An emergency stop button must stand head up beside a leg of a robot cart's drawer rack. Datum: the leg's axis, at the height of the button's seat; x along the cart toward the rack, y outward.

- Leg: steel tube 15.875 across, plated after any welding.
- Button axis at (75, 27). Its thread needs a 22.3 hole, its fixing ring below is 29 across, and its contacts reach 45 down. It clamps at most 5 mm, of which a plastic hood on the seat takes 2.
- A blow of 150 N downward on the button.
- Keep out: crossbar and drawers, inside y 7 for x above 8; a screw head, 9.5 across, on the leg's −x side at z 2.
- Room outward to y 60. 15 a year.

The blow lands 75 mm along from the leg and well outside it, so the bracket must resist both bending and twist. An upright web 46 high runs along the leg's outer side, with the button's shelf folded outward from its top edge. 150 N × 75 mm on the web's 536 mm³ is 21 MPa. The twist, 150 N × 18 mm, adds about 45 MPa of shear; S235 yields at 235 in bending and some 135 in shear.

A tab folded the other way reaches round the leg and 4 mm past its axis, so the weld grips two sides of the tube. The tab starts 10 below the seat, clear of the screw head.

Steel of 1.52 welds to the leg and, with the hood, makes 3.52 of the 5 allowed. The web's inner face at y 7.9 passes the crossbar and drawers. The shelf ends 17.5 beyond the button's axis, enough for the fixing ring.

The model, in FreeCAD:

```python
"""Stop bracket. Its shelf's top lies on z = 0; the leg stands on the z axis, in the corner of web and tab."""

import math

import FreeCAD as App
import Part
from FreeCAD import Vector

CORNER_R = 3  # free corners of sheet pieces
LEG_D = 15.875
LEG_X, LEG_Y = 155, 186
STOP_X = -80
STOP_Y = 213
STOP_HOLE = 22.3
BRACKET_T, BRACKET_R, BRACKET_H, BRACKET_TAB = 1.52, 1.6, 46, (4, 36)  # a tab reaches round the leg, past its axis
SHELF_ROOM = (30, 17.5)  # from the button's axis to the shelf's end and edge


def folded(points, t, r):
    """The section of a bent sheet, about its middle line."""
    start, corner, end = points
    u = (start - corner).normalize()
    v = (end - corner).normalize()
    centre = corner + (u + v) * (r + t / 2)
    middle = (u + v) * (1 / math.sqrt(2))

    outer = [centre - d * (r + t) for d in (v, middle, u)]
    inner = [centre - d * r for d in (u, middle, v)]
    start_out, start_in = start - v * (t / 2), start + v * (t / 2)
    end_out, end_in = end - u * (t / 2), end + u * (t / 2)
    edges = [
        Part.LineSegment(start_out, outer[0]).toShape(),
        Part.Arc(*outer).toShape(),
        Part.LineSegment(outer[2], end_out).toShape(),
        Part.LineSegment(end_out, end_in).toShape(),
        Part.LineSegment(end_in, inner[0]).toShape(),
        Part.Arc(*inner).toShape(),
        Part.LineSegment(inner[2], start_in).toShape(),
        Part.LineSegment(start_in, start_out).toShape(),
    ]
    return Part.Face(Part.Wire(edges))


BRACKET_MID = (LEG_D + BRACKET_T) / 2
BRACKET_START = BRACKET_R - LEG_D / 2
SHELF_HOLE_AT = (STOP_X + LEG_X, STOP_Y - LEG_Y)
SHELF_END, SHELF_EDGE = [at + room for at, room in zip(SHELF_HOLE_AT, SHELF_ROOM)]
SHELF_LINE = [
    Vector(BRACKET_START, BRACKET_MID, -BRACKET_H),
    Vector(BRACKET_START, BRACKET_MID, -BRACKET_T / 2),
    Vector(BRACKET_START, SHELF_EDGE, -BRACKET_T / 2),
]
BRACKET_TAB_LINE = [
    Vector(-BRACKET_MID, -BRACKET_TAB[0], -BRACKET_H),
    Vector(-BRACKET_MID, BRACKET_MID, -BRACKET_H),
    Vector(SHELF_END, BRACKET_MID, -BRACKET_H),
]
# The middles of the short edges through the sheet at its free outside corners
FREE_CORNERS = [
    Vector(-BRACKET_MID, -BRACKET_TAB[0], -BRACKET_H),
    Vector(-BRACKET_MID, -BRACKET_TAB[0], BRACKET_TAB[1] - BRACKET_H),
    Vector(SHELF_END, BRACKET_MID, -BRACKET_H),
    Vector(SHELF_END, SHELF_EDGE, -BRACKET_T / 2),
    Vector(BRACKET_START, SHELF_EDGE, -BRACKET_T / 2),
]

shelf = folded(SHELF_LINE, BRACKET_T, BRACKET_R).extrude(Vector(SHELF_END - BRACKET_START, 0, 0))
tab = folded(BRACKET_TAB_LINE, BRACKET_T, BRACKET_R).extrude(Vector(0, 0, BRACKET_TAB[1]))
bracket = shelf.fuse(tab).removeSplitter()

corner_edges = [
    edge for edge in bracket.Edges
    if any(edge.CenterOfMass.distanceToPoint(corner) < 1e-3 for corner in FREE_CORNERS)
]
bracket = bracket.makeFillet(CORNER_R, corner_edges)

hole = Part.makeCylinder(STOP_HOLE / 2, 3 * BRACKET_T, Vector(*SHELF_HOLE_AT, -2 * BRACKET_T))
bracket = bracket.cut(hole)

result = bracket
Part.show(result)
```
